Two shafts that may sit a few tenths of a millimetre off line are joined by this sliding middle piece, greased, at up to 2.8 N m and with reversals up to 100 Hz. The lower shaft ends in a shoulder, the datum, from which two prongs rise 6 mm; they are 6 mm thick, 15.5 mm across their outer ends, and split by an 8 mm bore. The upper shaft's hub has a slot 24 mm wide, square to the prongs and open at both ends, from 1.5 to 8.5 mm above the datum, inside a hub 34 mm across. Play is felt as lost motion, so keep it as small as free sliding allows. The yearly quantity is 10,000.

Free sliding with little play calls for a low-friction plastic between metal faces, so the insert is moulded in acetal. It slides one way on the prongs and the other way in the slot, and so takes up any offset.

It is 23.84 mm wide for the 24 mm slot, and its pocket is 6.08 mm wide for the 6 mm prongs. Those four driving flanks have no draft, because a taper would add play at one end; the other sides have 0.5°. The nominal play, cold, adds up to about 2.2°. The pocket is 17.5 mm long, which gives 1 mm of slide each way.

A closer fit would bind. The hub is aluminium and warms with its motor; the insert outgrows it by 0.02 mm for every 10 K, so 0.06 mm of play in the slot would be gone after 29 K. The milled widths stray by ±0.02 mm, and with a looser moulding, of ±0.12 mm in the width and ±0.10 mm in the pocket, some inserts would not fit even cold. So the width and the pocket are both held to ±0.05 mm, which takes a precision moulding and a mould trimmed to size after its first shots. The widest insert in the narrowest slot then has 0.16 − 0.05 − 0.02 = 0.09 mm of play when cold. That lasts for about 43 K, so it slides freely up to 60 °C. The narrowest pocket still clears the thickest prongs by 0.01 mm.

At 2.8 N m each prong pushes with about 290 N on 24 mm², or 12 MPa. The slot's walls have a shorter lever and push harder: each bears on half a flank with about 490 N on 30 mm², or 16 MPa if evenly spread. Acetal yields at about 65 MPa, so neither crushes it. The body is 14 mm long in the slot and 8 mm high, which leaves 0.5 mm under the slot's floor. Chamfers at the pocket's mouth and the far end help it find both neighbours.

The model, in CadQuery:

```python
"""Coupling insert. The middle of an Oldham coupling: it slides along x on the prongs and along y in the hub's slot, greased, in a close fit; its four driving flanks have no draft."""

import cadquery as cq

PRONG_D, PRONG_W, PRONG_L, INSERT_W, INSERT_H, SLIDE = 15.5, 6, 6, 14, 8, 1
PRONG_PLAY, INSERT_PLAY, INSERT_DRAFT = 0.08, 0.16, 0.5  # the play in the hub's slot closes as the insert warms; the widths of insert and pocket are held to plus or minus 0.05
HUB_SLOT_W = 24

pocket_h = PRONG_L + 0.2
pocket = (
    cq.Workplane("XZ")
    .placeSketch(
        cq.Sketch()
        .push([(0, pocket_h / 2)])
        .trapezoid(PRONG_D + 2 * SLIDE, pocket_h, 90 - INSERT_DRAFT)
    )
    .extrude((PRONG_W + PRONG_PLAY) / 2, both=True)
    .edges("not #Z")
    .fillet(0.6)
)

body = (
    cq.Workplane("YZ")
    .placeSketch(
        cq.Sketch()
        .push([(0, INSERT_H / 2)])
        .trapezoid(INSERT_W, INSERT_H, 90 - INSERT_DRAFT)
    )
    .extrude((HUB_SLOT_W - INSERT_PLAY) / 2, both=True)
    .edges("not #Z")
    .fillet(1.2)
    .faces(">Z")
    .edges()
    .chamfer(0.8)
    .cut(pocket)
    .faces("<Z")
    .edges(cq.selectors.BoxSelector((-10, -5, -1), (10, 5, 1)))  # the pocket's mouth
    .chamfer(0.6)
)

result = body
```
